This core carries the magnets of a pump motor that gives 3.5 N m at 1,800 rpm.

- It turns inside a stator of 70 mm bore, 50 mm long, with twelve slots.
- Shaft: 23.97 mm, with a key 8 mm wide that stands 3 mm proud.
- Four block magnets, 50 × 36 × 4 mm and 54 g each, must be held. Their 50 mm side lies along the shaft.
- A spacer tube, 42 mm outside and 35.1 mm inside, presses on the front face. A brass balance weight presses on the rear face.
- The motor room holds air at up to about 80 °C.
- Yearly need: 4,000.

Twelve stator slots pass at 30 turns a second, so the flux in the rotor ripples at 360 Hz. Solid steel would heat from eddy currents; the core is therefore a 50 mm stack of stamped 0.5 mm M400-50A sheets, interlocked in the die.

The outside is 68.8 mm, which leaves a 0.6 mm air gap. The magnets lie in closed slots inside the iron. At full speed each pulls outward with 0.054 × 0.024 × 188.5² = 46 N, and the iron outside it takes that, not the glue. The slots measure 4.3 × 36.6 mm, so glue fills 0.3 and 0.6 mm round the magnet. At their outer corners 2.5 mm of iron remains.

The slots' inner faces are 21.85 mm from the axis, just beyond the spacer's 21 mm radius, so the spacer clamps iron only. The keyway is cut in the same stamping. It lies in line with one magnet and leaves 6.5 mm of iron between them.

CAD program (build123d, mm):

```python
"""Rotor core."""

from build123d import *

STACK = 50
TRIM = (24, 18, 35, 24, 8)
KEY_H, KEY_DEEP = {8: 7, 12: 8}, {8: 4, 12: 5}  # DIN 6885, by the key's width
STATOR_BORE = 70
MAGNET = (4, 36)
MAGNET_R = 24
MAGNET_SLOT = (MAGNET[0] + 0.3, MAGNET[1] + 0.6)  # the glue fills the room


def rod(d, z0, z1, at=(0, 0)):
    return Solid.make_cylinder(d / 2, abs(z1 - z0), Plane((*at, min(z0, z1))))


def brick(x0, x1, y0, y1, z0, z1):
    return Solid.make_box(x1 - x0, y1 - y0, z1 - z0, Plane((x0, y0, z0)))


def keyed_bore(bore, key, length):
    return [rod(bore, -5, length + 5), brick(-key / 2, key / 2, KEY_DEEP[key] - KEY_H[key] - 0.3 - bore / 2, 0, -5, length + 5)]


with BuildPart() as p:
    with BuildSketch():
        Circle(STATOR_BORE / 2 - 0.6)
        with PolarLocations(MAGNET_R, 4):
            Rectangle(*MAGNET_SLOT, mode=Mode.SUBTRACT)
    extrude(amount=STACK)
    add(keyed_bore(TRIM[0], TRIM[4], STACK), mode=Mode.SUBTRACT)

result = p.part
```
